A crane lifts an outdoor figure with its base, 300 kg at most, on four slings of 4 m. This part is where a sling's shackle takes hold. Two more of the same part on each base serve for lashing straps.

**It must**
- stand on the upper face of a 40 mm square steel tube with 2 mm walls, permanently joined;
- take a shackle with an 11 mm pin and 17 mm between its ears, with room for the shackle to swing over the tube;
- bear 2.9 kN: two slings carrying everything, doubled for a jerk;
- bear that pull when the sling leans 15° across the tube;
- have no sharp upper corners, since straps and hands pass over it.

It stays outdoors. Six per figure, 72 a year.

Two slings may carry the lot, so each lug is sized for 2.9 kN. I use an upright tab of 8 mm S355 plate, 36 mm wide and 44 mm high, that runs along the tube. The shackle's 17 mm gap goes over it freely.

The hole is 16 mm, easy for an 11 mm pin, and its centre is 25 mm up, which leaves 17 mm below it for the shackle to swing. Beside the hole 2 × 10 mm of plate remain: 2,900/160 = 18 MPa. The leaning sling is the harder case. Its sideways part, 750 N, acts where the pin bears, at the top of the hole 33 mm up, and bends the foot to 64 MPa, still low. The tube's 2 mm wall is the weaker side of the joint and needs a test lift.

The upper corners have a 16 mm radius for straps. The lower ones stay square, so the weld runs the full 36 mm on both sides. It is a laser-cut blank. The laser leaves sharp edges along both faces, so those above the foot and round the hole are rounded by about 1 mm before welding and paint.

CAD program (CadQuery, mm):

```python
"""Lifting lug, drawn lying flat: its foot is at y = 0, its height runs along y and its thickness along z."""

import cadquery as cq

LEVER_PLATE = 8

result = (
    cq.Workplane("XY")
    .box(36, 44, LEVER_PLATE, centered=(True, False, False))
    .edges("|Z and >Y")
    .fillet(16)
    .cut(cq.Workplane("XY").center(0, 25).circle(16 / 2).extrude(LEVER_PLATE))
)
```
